A fingertip turns a talking toy off by way of a slide switch behind a 2 mm plastic wall. The switch's lever is too short to reach, so it needs a cap.

From the wall's inner face, the lever's tip reaches 1.65 mm outward, 0.35 mm short of the outside. The lever is 2 mm wide along its travel and 1.5 mm across, and moves 2 mm at about 2 N. The wall's window is 7.1 mm along the travel and 4.4 mm across. Inside, a circuit board's edge lies 2.1 mm behind the wall, its top 2.2 mm below the lever's axis, and the switch's body begins at 2.35 mm; outside, a cloth flap lies 2.7 mm in front of it and must not work the switch. The cap must never come out, even if it loosens on the lever, since a child could swallow it. 20,000 are wanted each year.

The cap has to be trapped, so it is a knob on a plate that stays behind the wall. The plate is 8.5 x 6 mm and overlaps the window by 0.8 mm above and below. It is 1.2 mm thick and runs 0.3 mm off the wall, which leaves 0.6 mm to the board's edge.

The knob, 4.2 x 3.8 mm, needs 6.2 mm for its travel, so it never reaches the window's ends before the switch's own stops. It stands 1.2 mm outside the wall, 1.5 mm clear of the flap, and two shallow grooves give a fingernail some hold.

ABS is stiff enough for this, and injection moulding forms the pocket with a plain core pin. The pocket takes 3.15 mm of the lever with 0.04 mm of squeeze, and its mouth is chamfered to start the lever.

The model, in OpenSCAD:

```openscad
// Slide cap. z = 0 is the face that runs behind the port wall.

$fn = 96;
eps = 0.01;

CASE_H = 80;
WALL = 2;
RIB_DRAFT = 0.8;
POWER_AT = [11.2, -33.4];
KNOB = [4.2, 3.8];
KNOB_OUT = 1.2;
SLIDE_PLATE = [8.5, 6];
CAP_T = 1.2;
CAP_PLAY = 0.3;
CAP_GRIP = 0.04;
PORT_WALL = WALL - CASE_H / 2;
SLIDE_SWITCH_H = 4.5;        // body height, along the lever
SLIDE_SWITCH_LEVER = 4;      // how far the lever stands out
SLIDE_SWITCH_LEVER_X = 2;    // lever size along the travel
SLIDE_SWITCH_LEVER_Y = 1.5;  // lever size across

plate_r = 1;
knob_r = 0.5;
grip_r = 0.3;
mouth = 0.3;  // chamfer around the lever pocket

height = CAP_PLAY + WALL + KNOB_OUT;

module rounded_rect(size, r) {
    offset(r = r)
        square([size[0] - 2 * r, size[1] - 2 * r], center = true);
}

module knob() {
    inset = height * tan(RIB_DRAFT);
    hull() {
        translate([0, 0, -eps])
            linear_extrude(eps)
                rounded_rect(KNOB, knob_r);
        translate([0, 0, height - eps])
            linear_extrude(eps)
                rounded_rect([KNOB[0] - 2 * inset, KNOB[1] - 2 * inset], knob_r);
    }
}

module lever_pocket() {
    tip = PORT_WALL + CAP_PLAY - (POWER_AT[1] - SLIDE_SWITCH_H / 2 - SLIDE_SWITCH_LEVER);
    x = SLIDE_SWITCH_LEVER_X - CAP_GRIP;
    y = SLIDE_SWITCH_LEVER_Y - CAP_GRIP;
    wide = 2 * (mouth + eps);

    translate([-x / 2, -y / 2, -CAP_T - eps])
        cube([x, y, tip + CAP_T + eps]);

    // chamfered mouth
    translate([0, 0, -CAP_T - eps])
        linear_extrude(mouth + 2 * eps,
                       scale = [(x - 2 * eps) / (x + wide), (y - 2 * eps) / (y + wide)])
            square([x + wide, y + wide], center = true);
}

difference() {
    union() {
        translate([0, 0, -CAP_T])
            linear_extrude(CAP_T)
                rounded_rect(SLIDE_PLATE, plate_r);
        knob();
    }

    // grip for a fingernail
    for (side = [-1, 1])
        translate([side * KNOB[0] / 6, 0, height])
            rotate([90, 0, 0])
                cylinder(r = grip_r, h = 2 * KNOB[1], center = true);

    lever_pocket();
}
```
